On each side of a toy rover's head a crank lifts the nose by pulling an arm, 100,000 cranks a year; distances are in mm outward from the rover's centre plane. A 3 mm hexagon cross shaft ends at 19 and can bring 0.3 N m; the head has a 6.65 mm bearing hole from 12.8 to 14.8, and round it a stop block 40° wide, between radii of 3.8 and 5.75 mm, that stands out to 17, lies across the shaft from where the crank points at mid-swing, and must end the swing after 135°. The arm's inner face lies at 22.5, and a pin with a 4.8 mm shank and a 6 mm head, 1.3 mm thick, joins it to the crank 16 mm from the shaft, with the head on the inner side. The arm pulls nearly square to the crank at first and in line with it just before the end.

If one side took the full 0.3 N m with the arm square to the crank, the pin would see 0.3 / 0.016 ≈ 19 N. Moulded ABS carries that with a 2 mm plate, a rib along it and a 15 mm hub. A nose held near the end of the swing loads it several times more, which is to be tested.

The hexagon seat is 0.05 mm tight and 6 mm long, with a closed end that stops on the shaft. A 6.4 mm journal round the seat runs in the head, so the shaft itself needs no bearing there.

The stop block runs in a ring-shaped recess in the hub. Two ribs across the recess leave 175° free, and 175 − 40 gives the 135° of swing. Ribs and arm are symmetrical about the crank's length, so one mould serves both sides.

The eye is 5.05 mm for a running fit, with a 6.4 mm recess that sinks the pin's head below the inner face. Its outer end stays 0.2 mm off the arm. Seven short teeth stand round the back of the hub.

The part in CadQuery (millimetres):

```python
"""Crank."""

import math
import cadquery as cq

WALL = 1.4
DRAFT = 1
FINE_DRAFT = 0.6  # ribs, posts and bores
PLAY = 0.25  # on the diameter of a running fit
HEX_GRIP = 0.05
LEAD_IN = 0.3
HEX = 3
HEX_LONG = 38

HEAD_HALF = 14.8
CRANK_LONG = 16
CRANK_SWING = 135
CRANK_X = 15.2
CRANK_HUB = 15
CRANK_PIN = 4.8
CRANK_JOURNAL = 6.4
STOP_ARC = 40
ARM_X = (22.5, 29.8)


def polar(r, angle):
    return r * math.cos(math.radians(angle)), r * math.sin(math.radians(angle))


def disc(d, start, end, draft=DRAFT, level=None, at=(0, 0)):
    """A round body from height start to end. It has its own size at level, and narrows toward end by the draft."""
    level = start if level is None else level
    way = math.copysign(1, end - start)
    r1, r2 = (d / 2 - way * (z - level) * math.tan(math.radians(draft)) for z in (start, end))
    cone = cq.Solid.makeCone(r1, r2, abs(end - start), cq.Vector(*at, start), cq.Vector(0, 0, way))
    return cq.Workplane(obj=cone)


def prism(points, start, end):
    """The outline drawn out from height start to end, narrowing by the draft."""
    return cq.Workplane("XY", origin=(0, 0, start)).polyline(points).close().extrude(end - start, taper=DRAFT)


wrist, hub_top = (CRANK_LONG, 0), ARM_X[0] - 0.4

# plate around the hub and the wrist
near, far = 12.4, 4.9
lean = math.degrees(math.acos((near - far) / CRANK_LONG))
(near_x, near_y), (far_x, far_y) = polar(near, lean), polar(far, lean)
crank = (
    cq.Workplane("XY", origin=(0, 0, CRANK_X))
    .moveTo(near_x, near_y)
    .threePointArc((-near, 0), (near_x, -near_y))
    .lineTo(CRANK_LONG + far_x, -far_y)
    .threePointArc((CRANK_LONG + far, 0), (CRANK_LONG + far_x, far_y))
    .close()
    .extrude(2, taper=DRAFT)
)

hub = disc(CRANK_HUB, CRANK_X + 2, hub_top).faces(">Z").edges().fillet(0.6)
crank = crank.union(hub)

# teeth: idle in the rover
tooth = prism([(-1, -0.95), (1.7, -0.45), (1.7, 0.45), (-1, 0.95)], CRANK_X + 2, hub_top).translate((CRANK_HUB / 2, 0, 0))
for k in range(7):
    crank = crank.union(tooth.rotate((0, 0, 0), (0, 0, 1), 120 + 20 * k))

crank = (
    crank.cut(disc(4.6, hub_top, HEX_LONG / 2 + 1.2))
    .union(prism([(4, -3.2), (CRANK_LONG, -2.2), (CRANK_LONG, 2.2), (4, 3.2)], CRANK_X + 2, CRANK_X + 3.6))
    .union(disc(9.4, CRANK_X + 2, ARM_X[0] - 0.2, at=wrist))
)

# journal, with a lead-in at its tip
mouth = HEAD_HALF - WALL - 0.4
journal = (
    cq.Workplane("XY", origin=(0, 0, mouth))
    .circle(CRANK_JOURNAL / 2)
    .extrude(CRANK_X - mouth)
    .faces("<Z")
    .edges()
    .chamfer(LEAD_IN)
)
crank = crank.union(journal)

# hollow around the journal, parted by the two stops
free = (CRANK_SWING + STOP_ARC) / 2
floor = hub_top - WALL
ring = disc(CRANK_HUB - 2 * WALL - 0.2, CRANK_X, floor).cut(disc(CRANK_JOURNAL + 0.6, CRANK_X, floor, -DRAFT))
for middle, half in ((180, free), (0, 180 - free - 20)):
    wedge = prism([(0, 0)] + [polar(20, middle + half * k / 3) for k in (-3, -1, 1, 3)], CRANK_X, floor)
    crank = crank.cut(ring.intersect(wedge))

# press seat for the hexagon shaft
seat = (
    cq.Workplane("XY", origin=(0, 0, mouth))
    .polygon(6, (HEX - HEX_GRIP) / math.cos(math.radians(30)))
    .extrude(HEX_LONG / 2 - mouth)
)
crank = crank.cut(seat).cut(disc(HEX + 0.7, mouth, mouth + 0.4, 45))

# bore for the crank pin
crank = crank.cut(disc(CRANK_PIN + 1.6, CRANK_X, CRANK_X + 1.8, at=wrist)).cut(
    disc(CRANK_PIN + PLAY, CRANK_X + 1.8, ARM_X[0], FINE_DRAFT, level=ARM_X[0], at=wrist)
)

result = crank
```
